- Holds the top strap of a knee brace at the upper end of the left thigh bar.
- Datum: the bar's end face and the middle of its 36 mm width.
- Socket in the bar: 5.5 mm thick, 56.4 mm deep. It reaches 12 mm forward and 14 mm back of the middle, widening to 21 mm back near the mouth.
- The bar's front edge has a window 11 mm long, starting 12.5 mm from the end. A screw hole for M3 comes through from the leg's side, 32 mm from the end. Its screw, M3 x 12, also holds the next strap's carrier: it passes 4 mm of that and 2.75 mm of the bar before it reaches the tongue.
- Strap: 50 mm wide, 1 mm thick, centred 34 mm beyond the bar's end. It runs round the outside of the carrier, passes in before and behind the bar's line, and turns there round the carrier's leg side.
- A hook patch, 48 x 20 mm, needs a flat land facing the leg.
- Load: 368 N forward or back, with about 168 N outward where the strap turns on the leg side. The strap's run outside presses the carrier back toward the leg.
- Must hold in place by itself until the screw is in.
- 20 a year.

The strap pulls 34 mm beyond the bar, so the tongue carries a moment. Borne 6 and 55 mm inside the mouth, it has 302 N at its tip. At its weakest, 27 mm in, 302 x 28 N mm on 22.4 x 5 mm gives 20 MPa.

It is printed solid in PETG with the flat outer side of web and tongue on the bed, so the tongue bends along its layers.

- A prong 1.5 mm thick and about 21 mm long snaps into the window. It bends 1 mm, about 0.5% strain, and carries no strap load. An M3 insert takes the screw.
- Two slots, 52 x 6 mm, pass the strap. Their outer rails stand 5 mm nearer the leg than the web.
- The outward pull bends the posts at the slots' ends, so these swell up to 6.4 mm toward the leg. Between them the rails are hollowed by 2 mm, which moves the pull nearer the posts' middle.

The posts' peak stress is estimated at 42 MPa, close to yield, and must be proof-tested.

The part in build123d (millimetres):

```python
"""Left hand carrier. Origin: the bar's end face, the middle of its width and the middle of the tongue's thickness; X away from the bar, Z away from the leg.
The front is drawn at +Y, and the last step mirrors it to -Y."""

import math
from collections import namedtuple
from build123d import *

FIT = 0.2
PLAY = 0.3
EDGE = 0.6  # chamfer on handled edges
CORNER = 1.2  # radius of corners that stand out
LEAD = 0.4  # lead-in of bores and pockets
BAR_W = 36
THIGH_L = 170
BLEND_R = 8
INNER_STRAP_AT = 109  # middle of the next strap, measured like THIGH_L from the knee hinge's pivot
CARRIER_L = 68
CARRIER_ROUND = 6
CREST_T = 3
RAIL_W = 10
RAIL_BASE = 4
STRAP_SLOT_L, STRAP_SLOT_W, STRAP_GAP = 52, 6, 3  # round-ended slot for 50 mm webbing, and the room between bar and rail
CARRIER_SCREWS = (-29, 29)
WING_IN = 5  # the rails of an end carrier stand this much nearer the leg than its web
WING_FOOT = 2  # they rise from a flat so wide, steeply enough to print without support
HAUNCH_FROM, HAUNCH_TO = 16, 25  # from the strap's middle: here an inner or a top carrier swells toward the leg, into the posts at its slots' ends
TOP_HAUNCH, TOP_FOOT = ((22, 6.4), (17.5, 5.5), (12, 2.7), (6, 0.9)), 4  # the posts' face toward the leg: distance from the bar's middle, and height over the hook patch's land; then the flat from which this carrier's rails rise
TOP_HOLLOW = 2
WEB_POCKET, WEB_POCKET_AT, LAND_T = (46, 22), 38, 1.5  # pocket in the back of the web; its floor is the land of the hook patch
Plug = namedtuple("Plug", "length window swell run_in full")
TOP_PLUG = Plug(56, 12.5, 9, 27, 14)
TONGUE_T = 5
TONGUE_EDGE = 0.5
TONGUE_R = 2.5
SOCKET_WALL, REAR_WALL = 6, 4  # before and behind the tongue
SHOULDER_GAP = 0.2
PRONG_T, PRONG_GAP, PRONG_L, PRONG_BACK = 1.5, 1.3, 21.5, 0.4  # the prong holds the carrier until its screw is in, and stands back from the socket's wall
CATCH, BARB_FLAT, BARB_L = 1, 3, 9
PATCH_L, PATCH_W, PATCH_ROUND = 48, 20, 3
Fastener = namedtuple("Fastener", "d length head socket hole insert_d insert_l")
M3 = Fastener(3, 8, 6.72, 2, 3.4, 4, 5)  # only the heat-set insert's size is used here; its screw is ISO 10642 M3 x 12, A2, with a nylon locking patch
LIP = BAR_W / 2 + FIT
RAIL = LIP + STRAP_GAP
CARRIER_W = 2 * (RAIL + RAIL_W)
WEB_EDGE = RAIL - STRAP_SLOT_W
TONGUE_SCREW_AT = THIGH_L - INNER_STRAP_AT - CARRIER_SCREWS[1]  # one screw holds this carrier and the next strap's
END_STRAP_AT = SHOULDER_GAP + CARRIER_L / 2  # beyond the end of each bar


def insert_hole(screw, x, face):
    """The room of a heat-set insert and of its screw's tip, in a face that looks toward the leg."""
    return Pos(x, 0, face) * Solid.make_cylinder(screw.insert_d / 2, screw.insert_l + 1)


def round_off(sketch, radius, *corners):
    """Fillets the vertices of the sketch under way that lie nearest to these points."""
    fillet([min(sketch.vertices(), key=lambda v: math.dist((v.X, v.Y), corner)) for corner in corners], radius)


def tongue_outline(plug, clear):
    """The tongue of an end carrier, wide at its root; with clearance, its socket."""
    front, rear, tip = BAR_W / 2 - SOCKET_WALL - FIT + clear, REAR_WALL + FIT - clear - BAR_W / 2, -plug.length - 2 * clear
    with BuildSketch() as tongue:
        knees = [(-plug.run_in, rear), (-plug.full, -front - plug.swell)]
        Polygon((SHOULDER_GAP, front), (tip, front), (tip, rear), *knees, (SHOULDER_GAP, -front - plug.swell), align=None)
        round_off(tongue, BLEND_R, *knees)
    return tongue.sketch


def rail_crest(inner):
    """The corners of a rail's crest, in the section across the carrier; inner: Z of its face toward the leg."""
    return [(CARRIER_W / 2, inner + CREST_T), (CARRIER_W / 2, inner)]


def rail_hollow(face):
    """The corners of a hollowed rail's broken edge, round which the strap turns into its slot; face: Z of the rail there."""
    return [(RAIL + EDGE, face), (RAIL - EDGE, face + 2 * EDGE)]


def carrier_section(side):
    with BuildSketch() as section:
        Polygon(*side[::-1], *[(-y, z) for y, z in side], align=None)
        chamfer([v for v in section.vertices() if abs(v.X) > RAIL + RAIL_BASE + 1], EDGE)
    return section.sketch


def carrier_blank(side, middle, posts=None):
    """A carrier's section, drawn out along the bar, with round corners and its two strap slots, whose rims are chamfered for the strap; posts: the deeper section of its two ends."""
    slots, heights = [(middle, way * (RAIL - STRAP_SLOT_W / 2)) for way in (1, -1)], [z for _, z in side]
    rims = [(max(heights), -EDGE)] if posts else [(min(heights), EDGE), (max(heights), -EDGE)]
    with BuildPart() as blank:
        if posts:
            half = [(HAUNCH_FROM, side), (HAUNCH_TO, posts), (CARRIER_L / 2, posts)]
            for x, corners in [(-x, corners) for x, corners in half[::-1]] + half:
                with BuildSketch(Plane.YZ.offset(middle + x)):
                    add(carrier_section(corners))
            loft(ruled=True)
        else:
            with BuildSketch(Plane.YZ.offset(middle)):
                add(carrier_section(side))
            extrude(amount=CARRIER_L / 2, both=True)
        with BuildSketch():
            with Locations((middle, 0)):
                RectangleRounded(CARRIER_L, CARRIER_W, CARRIER_ROUND)
            with Locations(*slots):
                SlotOverall(STRAP_SLOT_L, STRAP_SLOT_W, mode=Mode.SUBTRACT)
        extrude(amount=CARRIER_W, both=True, mode=Mode.INTERSECT)
        for face, inward in rims:
            with BuildSketch(Plane.XY.offset(face)):
                with Locations(*slots):
                    SlotOverall(STRAP_SLOT_L + 2 * EDGE, STRAP_SLOT_W + 2 * EDGE)
            extrude(amount=inward, taper=45, mode=Mode.SUBTRACT)
    return blank.part


plug = TOP_PLUG
left_hand = True
haunch = TOP_HAUNCH

top, front = TONGUE_T / 2, BAR_W / 2 - SOCKET_WALL - FIT
wing, land = -top - WING_IN, (PATCH_W / 2 + FIT, -top)
with BuildPart() as carrier:
    with BuildSketch() as tongue:  # it carries the strap's moment; one sprung prong points back from its tip
        add(tongue_outline(plug, 0))
        with Locations((SHOULDER_GAP, -plug.swell / 2)):
            Rectangle(TONGUE_R, 2 * (front + TONGUE_R + LEAD) + plug.swell, align=(Align.MIN, Align.CENTER))
        round_off(tongue, TONGUE_R, (SHOULDER_GAP, front), (SHOULDER_GAP, -front - plug.swell))
        chamfer(tongue.vertices().group_by(Axis.X)[0], CORNER)
    extrude(amount=top, both=True)
    chamfer([edge for face in carrier.faces().filter_by(Axis.Z) for edge in face.edges() if edge.center().X < 0], TONGUE_EDGE)
    barb, root, back = -plug.window - PLAY, -plug.window - PRONG_L, front - PRONG_BACK
    under, gap = back - PRONG_T, back - PRONG_T - PRONG_GAP
    with BuildSketch() as prong:
        Polygon((barb + 1, BAR_W), (root - 2, BAR_W), (root - 2, front), (root, back), (barb, back), (barb, under + PLAY), (barb - BARB_L, under),
                (root, under), (root, gap), (barb + 1, gap), align=None)  # the gap opens under the barb
        round_off(prong, EDGE, (root, under), (root, gap))
        round_off(prong, 2 * CORNER, (barb + 1, gap))
    extrude(amount=top, both=True, mode=Mode.SUBTRACT)
    with BuildSketch(Plane.XY.offset(top)):
        Polygon((barb, back - EDGE), (barb, front + FIT + CATCH), (barb - BARB_FLAT, front + FIT + CATCH), (barb - BARB_L, back), (barb - BARB_L, back - EDGE), align=None)
    extrude(amount=EDGE - TONGUE_T)
    # A flat web, and wings that slant in toward the leg.
    if haunch:
        rail = [(RAIL + TOP_FOOT, top), *rail_crest(wing)]
        add(carrier_blank([*rail, *rail_hollow(wing + TOP_HOLLOW), (WEB_EDGE, -top - TOP_HOLLOW), land], END_STRAP_AT, [*rail, *[(y, -top - rise) for y, rise in haunch]]))
        with BuildSketch(Plane.XY.offset(-top)):  # the hook patch's land runs on into the haunches
            with Locations((END_STRAP_AT, 0)):
                RectangleRounded(PATCH_L + 2 * FIT, PATCH_W + 2 * FIT, PATCH_ROUND + FIT)
        extrude(amount=-WING_IN, taper=-45, mode=Mode.SUBTRACT)
    else:
        add(carrier_blank([(RAIL + WING_FOOT, top), *rail_crest(wing), (RAIL, wing), land], END_STRAP_AT))
    with BuildSketch(Plane.XY.offset(LAND_T - top)):
        with Locations((WEB_POCKET_AT, 0)):
            RectangleRounded(*WEB_POCKET, CARRIER_ROUND)
    extrude(amount=TONGUE_T, mode=Mode.SUBTRACT)
    add(insert_hole(M3, -TONGUE_SCREW_AT, -top), mode=Mode.SUBTRACT)
    if left_hand:
        mirror(about=Plane.XZ, mode=Mode.REPLACE)

result = carrier.part
```
